Keeps a small caster's fork from dropping or tilting off its pivot. It lies between the fork and the pivot's head.

Neighbours, measured from the pivot's axis and from the head's upper face (mm):
- Pivot: shank 6 diameter; head 8.4 diameter, 1.4 thick.
- Fork: pressed steel, hole 6.2, underside at 1.21. It is flat out to a radius of 6.0; beyond that a ball groove bulges 0.27 downward. The fork turns and should have 0.3 of play along the axis.
- Roller: 24 diameter, swinging round with the fork. Its axis is 13.5 to one side and 12.4 below.

The roller's offset load presses the fork down on one side with about 3.5 N. Greased, indoor use; 40,000 a year.

The pivot's head alone would give the fork only the ring between radius 3.1 and 4.2 to rub on, 25 mm². A wider washer more than doubles that, and a leaning fork lies flat on it instead of on the head's edge. The washer itself still rests on the head's narrow ring, and rubs there when it turns with the fork. A pressing is the cheap way to make the washer: DC01 steel, zinc-plated, 0.91 thick, which fills the 1.21 gap and leaves the 0.3 of play.

The cup does not widen the base against tilting. It is loose, and tips with the fork about the head's edge, at a radius of 4.2. With the balls holding the other side at a radius of 7.5, the fork can lean by 0.3 / (7.5 + 4.2), or 1.5°, and stays on. Only a wider head would lessen that at the same play.

Its flat bears out to a radius of about 5.2. A plain disc wider than 6.0 in radius would rub on the groove's bulge, so the rim turns down in a 30° cone to a radius of 7.5. The cone clears the bulge, stiffens the thin flat and shrouds the head. At that size its edge still passes the roller by 0.8 mm.

The hole is 6.1, so the cup centres on the shank and is free to turn with the fork.

The part in FreeCAD (millimetres):

```python
"""Retaining cup."""

import FreeCAD as App
import Part
from FreeCAD import Vector
from math import radians, sin, cos, tan

STEEL_T = 0.91
BALL_D = 3
RACE_BEND = BALL_D / 2 + 0.1 + STEEL_T / 2  # radius of the bend between flat and cone, at mid-thickness; the same as in the fork's ball groove
CUP_FLAT_R, CUP_R, CUP_CONE = 5.8, 7.5, 30
KING_D = 6
RIVET_PLAY = 0.1


def cup_section(start, end):
    """A flat that bears under the fork, and a cone round the rivet's head."""
    # centre of the bend
    bend_r = CUP_FLAT_R - RACE_BEND * tan(radians(CUP_CONE / 2))
    bend_z = STEEL_T / 2 - RACE_BEND

    def on_bend(radius, angle):
        a = radians(angle)
        return Vector(bend_r + radius * sin(a), 0, bend_z + radius * cos(a))

    def side(radius):
        """One face of the steel: flat, bend and cone, from start to end."""
        p1 = on_bend(radius, 0)
        p2 = on_bend(radius, CUP_CONE / 2)
        p3 = on_bend(radius, CUP_CONE)
        p0 = Vector(start, 0, p1.z)
        p4 = Vector(end, 0, p3.z - (end - p3.x) * tan(radians(CUP_CONE)))
        edges = [
            Part.LineSegment(p0, p1).toShape(),
            Part.Arc(p1, p2, p3).toShape(),
            Part.LineSegment(p3, p4).toShape(),
        ]
        return edges, p0, p4

    top, top_start, top_end = side(RACE_BEND + STEEL_T / 2)
    bottom, bottom_start, bottom_end = side(RACE_BEND - STEEL_T / 2)
    rim = Part.LineSegment(top_end, bottom_end).toShape()
    bore = Part.LineSegment(bottom_start, top_start).toShape()
    return Part.Face(Part.Wire(top + [rim] + bottom[::-1] + [bore]))


section = cup_section((KING_D + RIVET_PLAY) / 2, CUP_R)
cup = section.revolve(Vector(0, 0, 0), Vector(0, 0, 1), 360)

result = cup
Part.show(result)
```
